- Seals the joint between two flat aluminium plates in a vacuum gripper, both 180 x 330 mm. Datum: their common centre, y along the 330.
- Open airways, 14 wide, are cut in the upper plate's face: two along y at x = ±42, from y = -135 to 145, and one joining them at y = -128.
- The lower plate has eight 1.5 mm air holes at x = ±42, y = ±40 and ±120. These must stay open.
- Twelve M4 screws pass through at x = -78, 0 and 78, y = ±50 and ±150.
- Four M6 threads go right through the upper plate at x = ±58, y = ±62, and can let outside air in.
- Gap between the plates when screwed down: 1.2 mm.
- Vacuum about 40 kPa; room temperature, cardboard dust, traces of oil from the compressed air.
- 60 a year.

A full-face sheet seals the airways from outside without a groove in either plate. I choose NBR because the air may carry oil, and closed-cell sponge because the screws can't squeeze solid rubber so far: at 20% it needs at least 1 MPa, which on some 50 000 mm² of face is 50 kN, or over 4 kN on each M4 screw. Sponge needs about 0.06 MPa: 3 kN in all, 250 N a screw. Sheet of 1.5 mm closes to the 1.2 mm gap, a squeeze of 20%, which takes up small errors in flatness. Only the sponge lies between the plates, and screws tightened as usual would crush it. So they go in with medium threadlocker and are turned evenly, a little under half a turn from first touch (0.3 mm at 0.7 mm pitch), until the gap measures 1.2 mm along the edges.

The eight air holes are 10.5 mm. That leaves 4.5 mm all round each 1.5 mm hole, so a gasket laid a little askew can't cover one, and it still stays inside the 14 mm airway. The screw holes are 5 mm for M4. The narrowest sealing land, between the long airways and the four M6 threads, is 6 mm wide, so the gasket stays whole there.

It is cut on a knife plotter to the plates' 180 x 330 outline, not by laser: NBR sponge often holds PVC, which gives off hydrogen chloride when burnt. Sixty a year wouldn't repay a cutting die.

CAD program (CadQuery, mm):

```python
"""Gasket."""

import cadquery as cq

SIDES = (-1, 1)  # signs of x for the two rows of air holes
GASKET_T = 1.5
HEAD_W = 180
HEAD_L = 330
CELL_X = 42
CELL_YS = (-120, -40, 40, 120)
PORT_D = 8.5
CELLS = [(s * CELL_X, y) for s in SIDES for y in CELL_YS]
SOLE_HOLES = [(x, y) for x in (-78, 0, 78) for y in (-150, -50, 50, 150)]

result = (
    cq.Workplane("XY")
    .rect(HEAD_W, HEAD_L)
    .pushPoints(CELLS)
    .circle((PORT_D + 2) / 2)
    .pushPoints(SOLE_HOLES)
    .circle(5 / 2)
    .extrude(GASKET_T)
)
```
